- Holds an air cylinder by its front face under a fixed plate. Datum: the rod's axis, in the plane of the cylinder's front face.
- Cylinder: ISO 15552 size 32, four M6 threads on a 32.5 mm square, 16 mm deep; spigot 30 mm across, 15 mm long.
- Fixed plate: from 36 to 51 mm above the axis, with nothing allowed higher. It has a notch 62 mm wide, open forwards, with 2 mm corner radii and its back wall in the datum plane. Two M6 threads in that wall, 43.5 mm up and 30 mm apart, are 15 mm deep.
- A moving plate slides 27 mm below the axis. In an overrun its catch screw, head 10 mm across and 6 mm high, 28.5 mm to one side, must strike this piece from behind.
- Room in front: 29 mm from the datum plane to a nut.
- Thrust: 483 N backwards, 415 N forwards.
- 300 a year.

The return stroke is the hard case for the two upper screws. The piece tips about its top edge, so they share 415 × 51 / 7.5 = 2.8 kN, or 1.4 kN each. M6 screws at 9 N m hold about 7.5 kN.

A flat block of 6061-T6, 60 × 75 × 15 mm, does the job. It is milled from bar and anodised. All six screws go in from the front and sit in 6.5 mm counterbores, so the drive can be taken out that way. A 30.2 mm hole centres the spigot.

The lower edge is 24 mm below the axis. It clears the moving plate by 3 mm and overlaps the catch screw's head by the same amount. The width leaves 1 mm each side in the notch, and 1 mm chamfers on the rear edges clear its round corners.

The part in OpenSCAD (millimetres):

```openscad
// Cylinder bracket. Z runs along the rod, from the face that takes the cylinder: ISO 15552 mounting 32.

$fn = 96;
eps = 0.01;

M6_CLEAR = 6.6;
M6_CBORE = 11;
CBORE_DEPTH = 6.5;
BAR_T = 28;
SLIDE_T = 12;
BED_DEPTH = 2;  // the guide rails are sunk so deep into the moving plate
BLOCK_H = 30;
RISER_H = 35;
MOUNT_T = 15;
ROD_HEIGHT = 27;  // over the slide plate
CYL_HOLES = 32.5;
BRACKET_T = 15;
CYL_BRACKET_W = 60;
CYL_BRACKET_CHAMFER = 1;  // clears the notch's round corners
SPIGOT_HOLE = 30.2;
NOTCH_SCREW_PITCH = 30;
CYL_BRACKET_DROP = 24;
SLIDE_TOP = BAR_T + SLIDE_T;
ROD_Z = SLIDE_TOP + ROD_HEIGHT;
BED_Z = SLIDE_TOP - BED_DEPTH;
RISER_Z = BED_Z + BLOCK_H;
MOUNT_Z = RISER_Z + RISER_H;
MOUNT_TOP = MOUNT_Z + MOUNT_T;

// Four places on a rectangle about x, y.
function corners(pitch, x = 0, y = 0) =
    [for (c = [[-1, -1], [1, -1], [1, 1], [-1, 1]]) [x + c[0] * pitch[0] / 2, y + c[1] * pitch[1] / 2]];

CYL_SCREWS = corners([CYL_HOLES, CYL_HOLES]);  // x, y from the rod's axis
NOTCH_SCREWS = [for (side = [-1, 1]) [side * NOTCH_SCREW_PITCH / 2, MOUNT_Z + MOUNT_T / 2 - ROD_Z]];

// Plate with its two long edges chamfered on the cylinder's face.
module plate() {
    w = CYL_BRACKET_W / 2;
    c = CYL_BRACKET_CHAMFER;
    top = MOUNT_TOP - ROD_Z;
    translate([0, top, 0])
        rotate([90, 0, 0])
            linear_extrude(height = top + CYL_BRACKET_DROP)
                polygon([[-w + c, 0], [w - c, 0], [w, c], [w, BRACKET_T], [-w, BRACKET_T], [-w, c]]);
}

// M6 clearance hole, counterbored from the front face.
module screw_hole() {
    translate([0, 0, -eps])
        cylinder(d = M6_CLEAR, h = BRACKET_T + 2 * eps);
    translate([0, 0, BRACKET_T - CBORE_DEPTH])
        cylinder(d = M6_CBORE, h = CBORE_DEPTH + eps);
}

module bracket() {
    difference() {
        plate();
        translate([0, 0, -eps])
            cylinder(d = SPIGOT_HOLE, h = BRACKET_T + 2 * eps);
        for (p = concat(CYL_SCREWS, NOTCH_SCREWS))
            translate(p)
                screw_hole();
    }
}

bracket();
```
